In a robot's wheel drive, the thin steel cup of a strain wave reducer is screwed to the axle. This part lies between the screw heads and the cup.
- Cup boss: 27.2 mm outside, 11 mm bore, 3.6 mm thick.
- Six M3 cap screws, 12 mm long, on a 19 mm circle. They pass through the boss and a 0.1 mm shim into the axle and need at least 6 mm of thread there.
- Outside the boss the cup is a thin wall that flexes at every turn. Nothing may touch it.
- The joint carries 34 N m by friction alone, so the clamping must be even round the boss.
- Greased, enclosed space.
- Two per robot; 200 a year.

34 N m on a 19 mm circle is 3,580 N of shear, all held by friction under the boss. Six small screw heads would press in six spots; a ring spreads them.

It covers the boss exactly, 27.2 mm outside and 11 mm inside. Being no wider than the boss, it stays clear of the flexing wall. Holes of 3.4 mm leave 2.4 mm of metal outside them and 2.3 mm inside.

The screws limit the thickness: 12 − 3.6 − 0.1 − 2 leaves 6.3 mm in the axle, so the ring is 2 mm. Stainless 304 needs no coating that could settle under the heads. It is laser cut and tumbled, which takes off burrs that would keep it from lying flat.

The part in CadQuery (millimetres):

```python
"""Clamp ring."""

import cadquery as cq

CLEAR = {3: 3.4, 4: 4.5, 5: 5.5, 6: 6.6, 8: 9}  # ISO 273 medium
CUP_BOSS_D = 27.2
CUP_BORE = 11
CUP_PCD = 19
CUP_N = 6
CLAMP_T = 2

thick = CLAMP_T

result = (
    cq.Workplane("XY")
    .circle(CUP_BOSS_D / 2)
    .circle(CUP_BORE / 2)
    .polarArray(CUP_PCD / 2, 0, 360, CUP_N)
    .circle(CLEAR[3] / 2)
    .extrude(thick)
)
```
